Each arm of a small quadcopter is a soft inflated tube, and this part has to carry a motor upright on top of it. Taking the arm's axis as datum, the tube has a radius of 14 mm with a 1 mm soft lining over it, and its seam stands up on both sides as a fold 1.6 mm wide, centred 15.1 mm out and 5 mm high; the motor is 27.9 mm in diameter, with four M3 threads 3.5 mm deep on a 16 mm circle at 45° to the arm, and its shaft ends just inside its base. It lifts with 10 N, twists with up to 0.15 N m about its own axis, and hits walls now and then; forty mounts a year are needed.

A saddle that runs up into a disc, with a curved tunnel through it, suits printing. Nylon powder needs no supports and no mould for forty pieces, and PA12 is tough enough for knocks.

The saddle is 20 mm long with a 15 mm bore radius, which leaves room for the lining. Its feet end 5.2 mm above the axis, right over the seam's folds. When the mount tries to roll round the tube, a foot meets its fold.

One 4.8 mm cable tie holds it, through a tunnel directly under the motor. A tie rated at 220 N has ample reserve over 10 N of thrust.

The 29 mm disc supports the whole motor, 22 mm above the axis. It is 3 mm thick, so an M3 x 6 screw reaches 3 mm into the 3.5 mm thread. The screws come from below through 6.4 mm pockets, and their heads stay above the lining. A recess 7 mm wide and 1.5 mm deep keeps the shaft's end free.

CAD program (CadQuery, mm):

```python
"""Motor mount. Its origin lies on the arm's axis, which runs along x."""

import cadquery as cq

SEAM_W = 10  # cloth outside the frame's double row of stitches, which runs along the foot of the tube
TUBE_R = 14
PLEAT_H = SEAM_W / 2
MOUNT_D, MOUNT_TOP, MOUNT_T = 29, 22, 3
LINING_T = 1
SADDLE_T, SADDLE_L, SADDLE_FOOT = 1.5, 20, PLEAT_H + 0.2  # its feet stand on the pleats, which key it against rolling; the tube swells on both sides, so that it can't creep
SADDLE_R = TUBE_R + LINING_T + SADDLE_T
WIDE_TIE_W, WIDE_TIE_T, TUNNEL_MOUTH = 4.8, 1.3, 10
MOTOR_PCD = 16

# the saddle narrows up into the disc
saddle = (
    cq.Workplane("YZ")
    .moveTo(SADDLE_R - 0.4, SADDLE_FOOT)
    .threePointArc((SADDLE_R - 2.5, 12), (SADDLE_R - 6.5, MOUNT_TOP - MOUNT_T))
    .lineTo(-(SADDLE_R - 6.5), MOUNT_TOP - MOUNT_T)
    .threePointArc((-(SADDLE_R - 2.5), 12), (-(SADDLE_R - 0.4), SADDLE_FOOT))
    .close()
    .extrude(SADDLE_L / 2, both=True)
)
disc = (
    cq.Workplane("XY", origin=(0, 0, MOUNT_TOP - MOUNT_T))
    .circle(MOUNT_D / 2)
    .extrude(MOUNT_T)
    .faces(">Z")
    .edges()
    .chamfer(0.5)
)

# tunnel for the tie
tunnel_profile = (
    cq.Sketch()
    .circle(SADDLE_R + WIDE_TIE_T + 0.3)
    .rarray(2 * SADDLE_R, 1, 2, 1)  # square mouths, so that its roof has no feather edge
    .rect(TUNNEL_MOUTH, 2 * (MOUNT_TOP - MOUNT_T))
    .reset()
    .circle(SADDLE_R, mode="s")
    .clean()
)
tunnel = cq.Workplane("YZ").placeSketch(tunnel_profile).extrude(WIDE_TIE_W / 2 + 0.3, both=True)
tube = cq.Workplane("YZ").circle(TUBE_R + LINING_T).extrude(MOUNT_D, both=True)

# motor face: four M3 on a 16 mm circle
screws = cq.Workplane("XY").polarArray(MOTOR_PCD / 2, 45, 360, 4).circle(3.4 / 2).extrude(MOUNT_TOP)
heads = cq.Workplane("XY").polarArray(MOTOR_PCD / 2, 45, 360, 4).circle(6.4 / 2).extrude(MOUNT_TOP - MOUNT_T)
shaft = cq.Workplane("XY", origin=(0, 0, MOUNT_TOP - 1.5)).circle(7 / 2).extrude(1.5)  # room for the shaft's end

result = saddle.union(disc).cut(tunnel).cut(tube).cut(screws).cut(heads).cut(shaft)
```
